Please design the plate that closes the top of a robot's pedestal and carries the robot. Take the centre of its upper face as datum. The robot's foot is 480 mm square. Four M20 screws come down through it at x and y ±200 and reach 32 mm below the face. Two 12 mm locating pins, 32 mm long, stand 12 mm proud at (165, −212) and (−165, 212). Underneath, four 12 mm steel walls form a square tube, 450 mm outside. Water drips from the foot's centre and has to fall through. An M8 earthing screw enters the −x edge at y 150, 10 mm deep. The robot tilts the plate with up to 10 kN m. We need 400 a year for indoor welding cells.

The tilting moment sets the threads. On the diagonal, each screw sees 10,000/(2 × 0.283) = 18 kN. There is no room for nuts: an M20 nut is 30 mm across and would reach 215 mm from the centre line, while the walls begin at 213. The screws therefore go into the plate itself, tapped right through. At 35 mm thick it uses all 32 mm of screw, 1.6 diameters, which suits soft steel.

S235 welds readily to the walls. The plate is flame-cut 480 mm square, which leaves a 15 mm ledge outside the walls for the weld. Its seat is faced, and the holes tapped and reamed, only after welding, so distortion is cut away. The pin holes are blind, 21 mm deep, because they lie partly over the walls. A 240 mm centre hole lets water through and saves 12 kg.

CAD program (OpenSCAD, mm):

```openscad
// Pedestal top.

$fn = 96;

FOOT = 480;
FOOT_R = 8;
TOP_T = 35;
TOP_HOLE = 240;
TOP_PIN_DEPTH = 21;

BASE_BOLT_D = 20;
BASE_BOLTS = [[200, 200], [-200, 200], [-200, -200], [200, -200]];
BASE_PIN_D = 12;
BASE_PINS = [[165, -212], [-165, 212]];

// for the earthing strap between pedestal and robot
BOND_BOLT_D = 8;
BOND_PITCH = 1.25;
BOND_THREAD = 12;
BOND_DRILLED = 15;
PEDESTAL_BOND = [-FOOT / 2, 150, -TOP_T / 2];

eps = 0.01;

module plate() {
    translate([0, 0, -TOP_T])
        linear_extrude(TOP_T)
            offset(r = FOOT_R)
                square(FOOT - 2 * FOOT_R, center = true);
}

// A hole down from the top face.
module hole(d, depth) {
    translate([0, 0, -depth])
        cylinder(d = d, h = depth + eps);
}

// A blind threaded hole along +z, with its mouth at the origin.
module tapped(size, pitch, thread, drilled) {
    translate([0, 0, -eps]) {
        cylinder(d = size, h = thread + eps);
        cylinder(d = size - pitch, h = drilled + eps);
    }
}

difference() {
    plate();

    hole(TOP_HOLE, TOP_T + eps, $fn = 256);

    for (p = BASE_BOLTS)
        translate(p) hole(BASE_BOLT_D, TOP_T + eps);

    for (p = BASE_PINS)
        translate(p) hole(BASE_PIN_D, TOP_PIN_DEPTH);

    translate(PEDESTAL_BOND)
        rotate([0, 90, 0])
            tapped(BOND_BOLT_D, BOND_PITCH, BOND_THREAD, BOND_DRILLED);
}
```
